- One of a pair of cheeks that hang a safety scanner's cradle under the sheet-metal bridge on top of a driverless truck.
- Datum: underside of the bridge, and the front face of its lip. The lip is 3 mm thick and hangs 31 mm below the underside.
- The cradle fits between the cheeks, 106 mm wide. Each side has two M3 threads: 17.8 mm behind the lip's face and 103.6 mm down, and 31.6 mm behind and 81.5 mm down. This sets the scanner's tilt of 32°, which must not change.
- Cradle and scanner weigh about 1.1 kg together.
- The cheek should hardly show from the front, and have no sharp corners at head height.
- Indoors, with driving vibration; 400 a year.

Each cheek carries about 5 N, so stiffness against shaking matters more than strength. A flat piece of 3 mm S235 is enough, with its top edge welded to the bridge over a length of 75 mm. The weld starts 5 mm behind the lip, which hides the top of the cheek.

The two 3.4 mm holes repeat the cradle's threads. With two screws on each side, 26 mm apart, the holes keep the tilt within 0.9° either way, which is the screws' play in them. So the cradle is set to 32° with an angle gauge while the screws are tightened. A knock can't turn it beyond that play, as it could with one pivot screw.

From the weld the cheek narrows down toward the screws and leans forward under the lip. The three corners at its back and foot are rounded to 10 and 14 mm, and the piece is tumbled.

It has no bends and no countersinks, so the same laser-cut piece serves on either side.

The model, in CadQuery:

```python
"""Hanger. The bridge's underside is at z = 1807 and its lip's front face at y = -1028; z points up, y to the back, and x is 0 in the middle of the sheet."""

import math
import cadquery as cq

CLEAR = {3: 3.4, 4: 4.5, 5: 5.5, 6: 6.6, 8: 9, 10: 11, 12: 13.5, 16: 17.5, 20: 22}
BRIDGE_Z = 1810
BRIDGE_T = 3
BRIDGE_FRONT = -1028
TOP_SCANNER_AT, TOP_SCANNER_TILT, CRADLE_SCREWS = (0, -1046, 1714), 32, [(10, 36), (36, 36)]


def sin(angle):
    return math.sin(math.radians(angle))


def cos(angle):
    return math.cos(math.radians(angle))


TOP_SCANNER = cq.Plane(TOP_SCANNER_AT, (-1, 0, 0), (0, cos(TOP_SCANNER_TILT), -sin(TOP_SCANNER_TILT)))
CRADLE_SEATS = [TOP_SCANNER.toWorldCoords((0, *p)) for p in CRADLE_SCREWS]

top = BRIDGE_Z - BRIDGE_T
cheek = (
    cq.Workplane("YZ")
    .polyline([(BRIDGE_FRONT + 8, top), (-945, top), (-945, 1785), (-997, 1676), (BRIDGE_FRONT - 2, 1722), (BRIDGE_FRONT + 8, 1760)])
    .close()
    .extrude(BRIDGE_T / 2, both=True)
)
for y, z, radius in [(-945, 1785, 10), (-997, 1676, 14), (BRIDGE_FRONT - 2, 1722, 14)]:
    cheek = cheek.edges("|X").edges(cq.selectors.NearestToPointSelector((0, y, z))).fillet(radius)

holes = (
    cq.Workplane("YZ")
    .pushPoints([(p.y, p.z) for p in CRADLE_SEATS])
    .circle(CLEAR[3] / 2)
    .extrude(BRIDGE_T, both=True)
)

result = cheek.cut(holes)
```
